Each rotor of a spraying drone has two blades that fold back for transport. This part carries them on top of the motor.

Requirements, from the motor's top face and axis:

- Four M5 cap screws go down into the motor at (±12, ±21). A shaft head, 26 mm in diameter and 3 mm high, stands in the middle and can centre the part.
- The blades pivot on upright M8 screws at x = ±42. Their lower washers, 40 mm in diameter, lie 13 mm above the motor's face.
- A plate above the blades shares their pull equally with this part.
- Each blade weighs 0.39 kg with its centre about 280 mm from the axis. Top speed is 2,460 rpm.
- Blades must swing back past 90° without touching it.
- Balance matters; spray and dust are constant.
- Yearly need: 600.

Blade pull governs: 0.39 kg × 0.28 m × (258 rad/s)² = 7.3 kN, half of it here. I mill the hub from one piece of 6061-T6, so that this pull runs from pivot to pivot through solid metal, then anodise it.

The bar is 13 mm high and 40 mm wide at the pivots, with round ends that match the 40 mm washers and stay out of the blades' way. The M8 threads run through its full height, which gives good length in aluminium.

Between the pivots the bar narrows to 30 mm, so that the M5 heads fit beside it on a 5 mm foot. A shallow recess of 26.1 mm centres the hub on the shaft's head. A pocket in the top saves mass. What remains across the middle is about 290 mm², or 13 MPa of direct tension. The shape is symmetric, so it starts close to balance.

CAD program (build123d, mm):

```python
"""Blade hub. The z axis is the motor's axis, and the motor's top face lies at z = 102 (BELL_TOP)."""

from functools import cache
from build123d import *

BELL_TOP = 102
BLADE_PIVOT = 42
BLADE_Z = 124
BLADE_ROOT_T = 16
BLADE_WASHER_T = 1
HUB_TOP, PLATE_Z = (BLADE_Z + s * (BLADE_ROOT_T / 2 + BLADE_WASHER_T) for s in (-1, 1))
HUB_SCREWS = [(x, y) for x in (-12, 12) for y in (-21, 21)]
HUB_FOOT = 5
HUB_R = 20
Z = Vector(0, 0, 1)
CUT = Mode.SUBTRACT
CLEAR = {3: 3.4, 4: 4.5, 5: 5.5, 6: 6.6, 8: 8.4}


def outline(points, plane=Plane.XY):
    """A closed sketch; a third number on a point rounds that corner."""
    with BuildSketch(plane) as sketch:
        Polygon(*[p[:2] for p in points], align=None)
        for p in points:
            if len(p) > 2:
                fillet(sketch.vertices().sort_by_distance((p[0], p[1], 0))[0], p[2])
    return sketch.sketch


def both(half):
    """An outline that is symmetric in its first coordinate, from its right half."""
    return [*half, *[(-p[0], *p[1:]) for p in reversed(half)]]


def rect(x0, x1, y0, y1, r=0):
    return [(x, y, r) if r else (x, y) for x, y in ((x0, y0), (x1, y0), (x1, y1), (x0, y1))]


def pad(points, start, end, mode=Mode.ADD, plane=Plane.XY):
    """Extrudes an outline (x, y) along z."""
    extrude(outline(points, plane.offset(start)), end - start, dir=plane.z_dir, mode=mode)


def rod(d, at, way, length, mode=Mode.ADD):
    """A cylinder from a point, or from each of a list of points."""
    with Locations(*[Plane(p, z_dir=way) for p in (at if isinstance(at, list) else [at])]):
        Cylinder(d / 2, length, align=(Align.CENTER, Align.CENTER, Align.MIN), mode=mode)


def hole(d, at, way, depth):
    rod(d, at, way, depth, CUT)


@cache
def make_blade_hub():
    reach = BLADE_PIVOT + HUB_R
    with BuildPart() as hub:
        pad(both([(19, -28, 2.5), (19, -HUB_R, 5.2), (BLADE_PIVOT, -HUB_R), (BLADE_PIVOT, HUB_R), (19, HUB_R, 5.2), (19, 28, 2.5)]), BELL_TOP, BELL_TOP + HUB_FOOT)
        pad(both([(19, -15, 6), (28, -HUB_R, 6), (reach, -HUB_R, HUB_R - 0.5), (reach, HUB_R, HUB_R - 0.5), (28, HUB_R, 6), (19, 15, 6)]), BELL_TOP, HUB_TOP)
        pad(rect(-21, 21, -10, 10, 6), BELL_TOP + HUB_FOOT + 1, HUB_TOP, CUT)
        hole(26.1, (0, 0, BELL_TOP), Z, 3.5)  # pilot on the shaft's head
        for x, y in HUB_SCREWS:
            hole(CLEAR[5], (x, y, BELL_TOP), Z, HUB_FOOT)
        for s in (-1, 1):
            hole(8, (s * BLADE_PIVOT, 0, BELL_TOP), Z, 20)
    return hub.part


result = make_blade_hub()
```
